Two of these carry the bridge beam of a glue robot above its bed, 400 a year. One piece should serve left and right.

Datum: middle of the foot, on the bed. From below come two M8 bolts, 18 apart front to back, through 12.7 mm of plate; two 4 mm dowels, 16 apart across, locate the foot. The beam, 12.7 thick, lies on the front face with its centre line 282 up. It brings M6 bolts 34 above and below that line, and one 6 mm dowel: 277 up on the left side, 304 up on the right. The two dowels must not fight over the beam's length.

A tube surrounds the piece and the cables behind it, leaving 27 across and 37 front to back. Its M4 screw enters from the outer side, 12 ahead of the middle and 43 up. Headroom is 330. The head's ramps push each upright sideways with 6 N at the beam; keep the sway under 0.03 mm.

Sway sets the section and the threads set the form. A solid 6061 bar of 25.4 x 35 mm fits the tube and gives the bolts metal to hold in. Taken as a plain cantilever it moves 6 × 282³/(3 × 69,000 × 47,800) = 0.014 mm, half of what is allowed.

The bar is sawn, then milled and drilled to 329 mm, just under the headroom. The foot has two M8 threads, 20 mm deep, and two press holes for the dowels. The front face has two M6 threads, 15 mm deep.

To serve both sides, every piece has both beam seats: a round hole at 277 mm and a slot at 304 mm. The left upright uses the hole and fixes the beam's place. The right one uses the slot, whose 1 mm of length lies across the machine and takes up any error in spacing. For the same reason the M4 thread for the tube is cut in both sides.

The part in build123d (millimetres):

```python
"""Upright. The beam's dowels take the round hole in the left upright and the slot in the right one."""

from build123d import *

SHEET = 1.21  # thickness of the deck, the sheet lid over the bed
PITCH = {3: 0.5, 4: 0.7, 5: 0.8, 6: 1, 8: 1.25}  # metric coarse threads
DOWEL_PRESS, DOWEL_PLAY = 0.03, 0.02  # a pin's hole is so much under where it is pressed, over where it slips
DOWEL_SLOT = 1  # of two dowels, the second lies in a slot
DOWELS = {3: (8, 3), 4: (16, 5), 6: (24, 11.3)}  # ISO 2338: length, and how far it stands out of the piece that it is pressed in
DOWEL_ROOM = 0.5  # under each end
DECK_Z = 120
STANDOFF_H = 30  # from the bed to the deck
BED_Z = DECK_Z - SHEET - STANDOFF_H
POST_SCREW_Y, POST_SCREW_Z = 172, 43  # height above the bed
UPRIGHT_W, UPRIGHT_D, UPRIGHT_L = 25.4, 35, 329  # solid bar inside each tube
UPRIGHT_Y = 184
UPRIGHT_BOLTS, UPRIGHT_DOWELS = 18, 16  # in its foot: apart along y, along x
BRIDGE_Z = 370.5
BEAM_BOLT_V, BEAM_DOWEL_V = 34, (5, -22)  # the dowel for the round hole, the dowel for the slot


def facing(at, normal, x=None):
    """A place on a face, with z pointing out of it."""
    return Location(Plane(at, x_dir=x, z_dir=normal))


UP = (Align.CENTER, Align.CENTER, Align.MIN)
DOWN = (Align.CENTER, Align.CENTER, Align.MAX)
OVER = Rot(180, 0, 0)
SIDES = (-1, 1)


def pair(at, apart):
    """Two points in line with y."""
    return [(at[0], at[1] + k * apart / 2) for k in SIDES]


FOOT_DOWELS = [(k * UPRIGHT_DOWELS / 2, 0) for k in SIDES]


def on(points, z=0, turn=Location()):
    """Places at a height, for holes and for the screws in them."""
    return [Pos(x, y, z) * turn for x, y in points]


def drilled(places, d, depth):
    with Locations(*places):
        Cylinder(d / 2, depth, align=DOWN, mode=Mode.SUBTRACT)


def tapped(places, m, depth):
    """A blind thread at its major diameter; the core hole goes two pitches deeper."""
    drilled(places, m, depth)
    drilled(places, round(m - PITCH[m] + 0.01, 1), depth + 2 * PITCH[m])


def reamed(places, d, depth):
    """A blind pin hole; its pilot goes 1 mm deeper."""
    drilled(places, d, depth)
    drilled(places, round(d) - 0.2, depth + 1)


def dowel_press(places, d, hole=reamed):
    """Blind holes that dowels are pressed into."""
    length, proud = DOWELS[d]
    hole(places, d - DOWEL_PRESS, length - proud + DOWEL_ROOM)


def dowel_depth(d):
    return DOWELS[d][1] + DOWEL_ROOM


UPRIGHT_SEATS = [(0, -UPRIGHT_D / 2, BRIDGE_Z - BED_Z - v) for v in BEAM_DOWEL_V]

beam, (hole, slot) = BRIDGE_Z - BED_Z, [facing(at, (0, -1, 0), (1, 0, 0)) for at in UPRIGHT_SEATS]
with BuildPart() as upright:
    Box(UPRIGHT_W, UPRIGHT_D, UPRIGHT_L, align=UP)
    tapped(on(pair((0, 0), UPRIGHT_BOLTS), 0, OVER), 8, 20)
    dowel_press(on(FOOT_DOWELS, 0, OVER), 4, drilled)
    tapped([facing((0, -UPRIGHT_D / 2, beam + k * BEAM_BOLT_V), (0, -1, 0)) for k in SIDES], 6, 15)
    reamed([hole], 6 + DOWEL_PLAY, dowel_depth(6))
    with BuildSketch(slot):
        SlotCenterToCenter(DOWEL_SLOT, 6 + DOWEL_PLAY)
    extrude(amount=-dowel_depth(6), mode=Mode.SUBTRACT)
    tapped([facing((k * UPRIGHT_W / 2, POST_SCREW_Y - UPRIGHT_Y, POST_SCREW_Z), (k, 0, 0)) for k in SIDES], 4, 8)

result = upright.part
```
